- Guides a program card through an instrument's steel front into its socket, and carries a hinged flap.
- Datum: a point on the front's outer face; v up, w outward.
- Front: 1.5 mm thick, outer radius 800 about a horizontal axis; slot 10.5 x 72.5 with corners of 1 mm radius, centred at v 6; 2.7 mm holes at v ±47.
- Card: 85.6 x 54 x 3.3, inserted lengthwise, its 54 mm upright, centred at v 6.
- Socket: face 10 x 72 at w -66.5, screw holes at v -26 and 38. The card enters it by 5 mm.
- Flap: round-ended outline 20 x 108, closed on w 5, outer face w 17. Hinge pin 3 mm at v -34.5, w 11, in an 8 mm wide gap. It opens 90° and is held shut by two 5 x 2 magnets at v 40, one in the flap and one flush in the frame.
- Inserting a card takes an estimated 12 N.
- 300 a year.

The card must meet its socket 66.5 mm behind the front, so the frame is a cover plate with a long guide behind it. The guide is 10 x 72 mm and has 0.25 mm of room on each side in the steel's slot. Its four long edges are rounded to 1 mm, because sharp corners would overlap the slot's rounded ones by 0.06 mm. Its passage, 4.0 x 54.8 mm, gives the card 0.35 to 0.4 mm of play on each side, and a bevel 1 mm wide leads it in. With the card home, 85.6 - 5 - 66.5 - 5 = 9.1 mm stand out of the plate to be gripped.

The plate's back follows the 800 mm radius and overlaps the slot, so the push on a card goes into the steel and not into the screws. These come from behind, into blind 1.8 mm holes.

At the foot the frame keeps its full height of 17 mm up to v -40.5. The open flap's outer face, 6 mm from the pin, comes to rest there. A 7.4 mm hinge lug fits the flap's 8 mm gap.

Nylon powder printing in PA12 needs no tool for the deep passage, which is open at both ends so that the powder comes out.

The model, in build123d:

```python
"""Card frame."""

from math import asin, cos, degrees, radians, sin, sqrt
from build123d import *

X = Vector(1, 0, 0)
Y = Vector(0, 1, 0)
CUT = Mode.SUBTRACT
UP = (Align.CENTER, Align.CENTER, Align.MIN)
HALF = 255
FRONT_C = Vector(-314, 169)
FRONT_R = 800
CARD_Y, CARD_Z, CARD_COVER, CARD_SEAT, CARD_PROUD, CARD_DEEP, FLAP_PIN = -225, 177, (20, 108), 5, 17, 66.5, (0, -34.5, 11)
CARD_UP, CARD = 6, (3.3, 54, 85.6)


def way(angle):
    return Vector(cos(radians(angle)), sin(radians(angle)))


def arc_x(z, centre=FRONT_C, r=FRONT_R):
    return centre.X + sqrt(r * r - (z - centre.Y) ** 2)


def facing(normal, points):
    return [Location(Plane(p, z_dir=normal)) for p in points]


def grid(place, xs, ys, z=0):
    return [place * Pos(x, y, z) for x in xs for y in ys]


def both(v):
    return -v, v


def on_front(y, z, centre=FRONT_C, r=FRONT_R):
    """The plane that touches the curved front at y, z: x to the right, y up, z outward."""
    n = way(degrees(asin((z - centre.Y) / r)))
    return Plane((arc_x(z, centre, r), y, z), x_dir=Y, z_dir=(n.X, 0, n.Y))


def flipped(places, z=0):
    return [p * Pos(0, 0, z) * Rot(180, 0, 0) for p in places]


def lifted(places, z):
    return [p * Pos(0, 0, z) for p in places]


CARD_SLOT = on_front(CARD_Y, CARD_Z)
CARD_BOLTS = flipped([CARD_SLOT.location.inverse() * on_front(CARD_Y, CARD_Z + v).location for v in both(47)])
SOCKET_BOLTS = flipped(grid(Pos(0, CARD_UP), [0], both(32), -CARD_DEEP))


def block(xs, ys, zs, mode=Mode.ADD):
    with Locations((min(xs), min(ys), min(zs))):
        Box(*(abs(b - a) for a, b in (xs, ys, zs)), align=Align.MIN, mode=mode)


def rounds(places, d, z0, z1, mode=Mode.ADD):
    with Locations(*lifted(places, min(z0, z1))):
        Cylinder(d / 2, abs(z1 - z0), align=UP, mode=mode)


def bore(places, d, z0, z1):
    rounds(places, d, z0, z1, CUT)


def front_drum(depth):
    """All that lies more than depth behind the front's face."""
    return Solid.make_cylinder(FRONT_R - depth, 2 * HALF, Plane((FRONT_C.X, HALF, FRONT_C.Y), x_dir=-X, z_dir=-Y))


def card_cover():
    """The round-ended black block of which frame and flap are the two parts."""
    with BuildPart() as cover:
        with BuildSketch(Plane.XY.offset(-3)):
            SlotOverall(CARD_COVER[1], CARD_COVER[0], rotation=90)
        extrude(amount=CARD_PROUD + 3)
        fillet(cover.edges().group_by(Axis.Z)[-1], 2)
    return cover.part


cover, drum, (_, v, w) = card_cover(), CARD_SLOT.to_local_coords(front_drum(0)), FLAP_PIN
with BuildPart() as frame:
    add(cover)
    add(drum, mode=CUT)
    block(both(20), (v - CARD_PROUD + w, 60), (CARD_SEAT, 20), CUT)  # the step that is left stops the open flap
    block(both(3.7), (v - 7, v + 4), (0, w))
    rounds(facing(X, [FLAP_PIN]), 8, -3.7, 3.7)
    bore(facing(X, [FLAP_PIN]), 3.1, -4, 4)
    with BuildSketch(Plane.XY.offset(1)):
        with Locations((0, CARD_UP)):
            RectangleRounded(10, 72, 1)  # the card's guide, rounded to pass the slot's corners
    extrude(amount=-CARD_DEEP - 1)
    with BuildSketch(Plane.XY.offset(CARD_SEAT)):
        with Locations((0, CARD_UP)):
            Rectangle(CARD[0] + 0.7, CARD[1] + 0.8)  # for a card of 54 x 3.3
    extrude(amount=-CARD_DEEP - CARD_SEAT, mode=CUT)
    with BuildSketch(Plane.XY.offset(CARD_SEAT)):
        with Locations((0, CARD_UP)):
            Rectangle(CARD[0] + 2.7, CARD[1] + 2.8)
    extrude(amount=-1.5, taper=45, mode=CUT)
    bore(CARD_BOLTS, 1.8, 1, -5.6)
    bore(SOCKET_BOLTS, 2.4, 0, -9)
    bore([Pos(0, 40, CARD_SEAT)], 5.1, 0, -2)

result = frame.part
```
